The inner left wing of our research aircraft has skins of 0.6 mm aluminium between two spars. Something light must keep them from buckling at 4 g. One a year for this side.

Spanwise positions are from the centreline. Fill what you can between 180 and 1896; straps at the skin joint start at 1900. The spar faces are 215 apart at 180 and 157 at 1896. The skins are 45 and 31 apart at most. The lower skin is almost flat here, with about 0.6 degrees of twist.

Keep a way 14 wide behind the front spar for cables. Hinge shanks stick 7 out of the rear spar's face.

Two servos lie on the lower skin near 760 and 1520, each 20 high in a plan of 60 x 70, with a glued frame 90 x 82 x 3 round it and a lead 4 thick from the front. Two sensors, 24 x 20 x 4, sit at 1250 and are wired to each other.

A free panel of 0.6 mm sheet about 190 wide buckles near 2.5 MPa. Bonded to rigid foam of 32 kg/m³ it should hold to about 160 MPa before it wrinkles, by the usual formula. The core weighs only some 0.3 kg, so foam it is, routed from a slab.

The underside is one flat plane. The slab can lie on the table for the top, and thickened epoxy fills the small gap that the skin's twist leaves. The top follows the upper skin in straight lines from end to end, less 0.15 for glue.

The front edge stays 14 behind the spar for the cables, the rear edge 9 ahead of the other, which clears the hinge shanks by about 1.5.

All pockets are cut from below: 4 deep for the hatch frames, 21 for the servos, a groove 9 wide and 13 deep for each lead, and one channel 34 wide and 8 deep for both sensors. Their corners have a radius of about 4.5 for the cutter.

CAD program (CadQuery, mm):

```python
"""Left inner box core.

The origin is at the inboard end of its rear edge, 180 from the centreline; outboard is -y along that edge, x points aft, z up from the flat underside."""

import math
import cadquery as cq

UPPER, LOWER = 1, -1
BOND = 0.15
WING_SHEET, TAIL_SHEET = 0.6, 0.8
WING_FOIL = [(0, 0, 0), (0.005, 0.125, -0.075), (0.02, 0.27, -0.125), (0.05, 0.43, -0.16), (0.1, 0.59, -0.175), (0.2, 0.77, -0.165),
             (0.3, 0.85, -0.145), (0.4, 0.86, -0.125), (0.5, 0.82, -0.105), (0.6, 0.73, -0.085), (0.7, 0.59, -0.065), (0.8, 0.42, -0.045)]
HALF_SPAN, WING_CHORDS, WING_THICKNESS = 3536, (477, 239), (48, 19)
WING_SWEEP, WING_WASHOUT, WING_DROP = 19.9, (0.5, 2.5), 10
WING_SPAR, WING_HINGE = 0.25, 0.75  # shares of the chord
WING_SEAM = 1950
FLAP_EDGES, FLAP_GAP = (430, 1190, 1950), 4
FLAP_SERVOS = (760, 1520)
CORE_ROOT, CORE_DUCT, CORE_REAR_GAP = 180, 14, 9
SEAM_STRAP = (100, 25, 1)
WING_SENSOR = 1250
MAIN_SPAR_T = 15
REAR_SPAR_T = 6
EDGE_T = 1.6  # trailing edge
HINGE_DEPTH = 4
SPAR_SETBACK = 3
HORN_T = 4
HORN_BALL = (4, -31)
SERVO_L = 41
SERVO_NOSE = 10
SERVO_MID = SERVO_L / 2 - SERVO_NOSE
ARM_LENGTH = 24
BALL_RISE = 5
ROD_LENGTH = 85
HATCH_L = 78
HATCH_W = 70
HATCH_CENTRE = (SERVO_MID, -22)
HATCH_FRAME_T = 3
HATCH_LAP = 6
HATCH_SEAT = TAIL_SHEET
SHAFT_HEIGHT = 9.9


def blend(rows, at, scale=math.sqrt):
    """The row at this place, on curves that pass through the given rows and never overshoot them."""
    keys, at = [scale(r[0]) for r in rows], scale(at)
    k = min(max(sum(key <= at for key in keys) - 1, 0), len(rows) - 2)

    def rate(j):
        return [(b - a) / (keys[j + 1] - keys[j]) for a, b in zip(rows[j], rows[j + 1])]

    def slope(j):
        if j in (0, len(rows) - 1):
            return rate(min(j, len(rows) - 2))
        return [2 * p * q / (p + q) if p * q > 0 else 0 for p, q in zip(rate(j - 1), rate(j))]

    h = keys[k + 1] - keys[k]
    t = (at - keys[k]) / h
    return [(1 + 2 * t) * (1 - t) ** 2 * a + t * (1 - t) ** 2 * h * p + t * t * (3 - 2 * t) * b + t * t * (t - 1) * h * q
            for a, b, p, q in zip(rows[k], rows[k + 1], slope(k), slope(k + 1))][1:]


def solve(error, low, high):
    """Where error changes its sign."""
    rising = error(high) > 0
    for _ in range(36):
        middle = (low + high) / 2
        low, high = (low, middle) if (error(middle) > 0) == rising else (middle, high)
    return (low + high) / 2


def steps(a, b, count):
    return [a + (b - a) * k / count for k in range(count + 1)]


# The right wing panel, in its own axes: x aft from the root's leading edge, y along the span.
SWEEP = math.tan(math.radians(WING_SWEEP))


def mix(ends, y):
    return ends[0] + (ends[1] - ends[0]) * y / HALF_SPAN


def chord_at(share, y):
    rise = mix([c * math.tan(math.radians(a)) for c, a in zip(WING_CHORDS, WING_WASHOUT)], y)
    return cq.Vector(y * SWEEP + WING_SHEET + share * (mix(WING_CHORDS, y) - WING_SHEET), y, share * rise - WING_DROP * y / HALF_SPAN)


def inside(share, y, face):
    ordinate = blend(WING_FOIL, share, math.sqrt if share < 0.2 else float)[face == LOWER]
    return chord_at(share, y) + cq.Vector(0, 0, ordinate * (mix(WING_THICKNESS, y) - 2 * WING_SHEET))


def point(share, y, face, out=0):
    """A point so far out from the inner face of a skin."""
    run = (inside(share * 1.001, y, face) - inside(share * 0.999, y, face)).normalized()
    return inside(share, y, face) + cq.Vector(-run.z, 0, run.x) * (face * out)


def height(x, y, face, out=0):
    share = (x - y * SWEEP - WING_SHEET) / (mix(WING_CHORDS, y) - WING_SHEET)
    return inside(share, y, face).z + face * out


def flank(y, face, out, start, end):
    return [point(s * s, y, face, out) for s in steps(math.sqrt(start), math.sqrt(end), 18)]


def hinge_at(y):
    return inside(WING_HINGE, y, UPPER) + cq.Vector(0, 0, WING_SHEET - HINGE_DEPTH)


HINGE_WAY = (hinge_at(HALF_SPAN) - hinge_at(0)).normalized()


def face_x(share, y, aft):
    """Where an upright face lies that runs along a share of the chord, so far aft of it."""
    way = chord_at(share, HALF_SPAN) - chord_at(share, 0)
    return chord_at(share, y).x + aft * math.hypot(way.x, way.y) / way.y


def on_floor(x, y, out=0):
    """A place on the lower skin, square to the hinge line."""
    def at(u, v):
        return cq.Vector(u, v, height(u, v, LOWER, out))

    up = (at(x + 20, y) - at(x - 20, y)).cross(at(x + 7, y + 20) - at(x - 7, y - 20)).normalized()
    return cq.Plane(at(x, y), HINGE_WAY.cross(up), up)


def hatch_place(y0, y1, servo_y):
    """The place of a flap's servo hatch, where the rod reaches from the servo's arm to the horn."""
    middle = (y0 + y1) / 2
    aft = chord_at(1, middle) + cq.Vector(0, 0, EDGE_T / 2) - hinge_at(middle)
    aft = aft - HINGE_WAY * aft.dot(HINGE_WAY)
    level = cq.Plane(hinge_at(y0), aft, aft.cross(HINGE_WAY))
    neutral = level.rotated((0, math.degrees(math.asin(HINGE_DEPTH / aft.Length)), 0))
    horn_y = (hinge_at(servo_y) - hinge_at(y0)).Length
    horn = neutral.toWorldCoords((HORN_BALL[0], horn_y, HORN_BALL[1]))
    ball = neutral.toWorldCoords((HORN_BALL[0], horn_y + HORN_T / 2 + BALL_RISE, HORN_BALL[1]))
    forward = cq.Vector(-HINGE_WAY.y, HINGE_WAY.x, 0)

    def hatch(ahead):
        p = horn + forward * ahead
        return on_floor(p.x, p.y, HATCH_SEAT)

    def reach(ahead):
        return (hatch(ahead).toWorldCoords((0, HORN_T / 2 + BALL_RISE, SHAFT_HEIGHT - ARM_LENGTH)) - ball).Length

    return hatch(solve(lambda ahead: reach(ahead) - ROD_LENGTH, 60, 100))


def grid(size, centre=(0, 0)):
    """Corners of a rectangle, in order around it."""
    return [(centre[0] + a * size[0] / 2, centre[1] + b * size[1] / 2) for a, b in ((-1, -1), (1, -1), (1, 1), (-1, 1))]


SENSOR_SHARES = (0.33, 0.63)
BAY_SIZE, BAY_CENTRE, BAY_DEPTH, BAY_CORNER, LEAD_WAY = (62, 72), (SERVO_MID, -30), 21, 4.5, (-60, 9, 13)
SENSOR_WAY = (34, 8)
STRAP_REACH, CORE_PAST = SEAM_STRAP[0] / 2 + 4, 10

# The core's own axes: z up from its flat underside, y along its rear edge.
# It lies between two spars and leaves a duct for the looms behind the first.
y0, y1 = CORE_ROOT, WING_SEAM - STRAP_REACH


def front_x(y):
    return face_x(WING_SPAR, y, MAIN_SPAR_T / 2) + CORE_DUCT


def rear_x(y):
    return face_x(WING_HINGE, y, -SPAR_SETBACK - REAR_SPAR_T) - CORE_REAR_GAP


corners = [cq.Vector(x, y, height(x, y, LOWER, -BOND)) for x, y in ((front_x(y0), y0), (rear_x(y0), y0), (rear_x(y1), y1), (front_x(y1), y1))]
a, b, c, d = corners
up = (c - a).cross(d - b).normalized()
local = cq.Plane(b + up * max((p - b).dot(up) for p in corners), (c - b).cross(up), up)


def flat(p):
    own = local.toLocalCoords(p)
    return own.x, own.y


def section(y):
    """The room between the skins, from spar to hinge."""
    upper = [local.toLocalCoords(p) for p in flank(y, UPPER, -BOND, WING_SPAR, WING_HINGE)]
    lower = [local.toLocalCoords(p) for p in flank(y, LOWER, -BOND, WING_SPAR, WING_HINGE)][::-1]
    return cq.Wire.assembleEdges([
        cq.Edge.makeSpline(upper, parameters=list(range(len(upper)))),
        cq.Edge.makeLine(upper[-1], lower[0]),
        cq.Edge.makeSpline(lower, parameters=list(range(len(lower)))),
        cq.Edge.makeLine(lower[-1], upper[0]),
    ])


def pocket(points, radius, depth):
    outline = cq.Sketch().polygon(points + points[:1]).vertices().fillet(radius)
    return cq.Workplane("XY").placeSketch(outline).extrude(depth)


# the flat underside is bedded in thickened epoxy
between_skins = cq.Solid.makeLoft([section(y0 - CORE_PAST), section(y1 + CORE_PAST)], True)
foam = (
    cq.Workplane("XY")
    .polyline([flat(p) for p in corners])
    .close()
    .extrude(WING_THICKNESS[0] + CORE_PAST)
    .intersect(cq.Workplane(obj=between_skins))
)

# hatch frames, servo leads and servos
for inner, outer, servo_y in zip(FLAP_EDGES, FLAP_EDGES[1:], FLAP_SERVOS):
    hatch = hatch_place(inner + FLAP_GAP / 2, outer - FLAP_GAP / 2, servo_y)
    for size, centre, depth in (
        ((HATCH_L + 2 * HATCH_LAP + 2, HATCH_W + 2 * HATCH_LAP + 2), HATCH_CENTRE, HATCH_FRAME_T + 1),
        ((150, LEAD_WAY[1]), (-75, LEAD_WAY[0]), LEAD_WAY[2]),
        (BAY_SIZE, BAY_CENTRE, BAY_DEPTH),
    ):
        points = [flat(hatch.toWorldCoords((u, v, 0))) for u, v in grid(size, centre)]
        foam = foam.cut(pocket(points, BAY_CORNER - 0.1, depth))

# sensor
x0, x1 = (chord_at(share, WING_SENSOR).x for share in SENSOR_SHARES)
z = height(x1, WING_SENSOR, LOWER)
sensor = grid((x1 - x0 + 2 * SENSOR_WAY[0], SENSOR_WAY[0]), ((x0 + x1 - SENSOR_WAY[0]) / 2, WING_SENSOR))
foam = foam.cut(pocket([flat(cq.Vector(u, v, z)) for u, v in sensor], BAY_CORNER, SENSOR_WAY[1]))

result = foam.mirror("XZ")
```
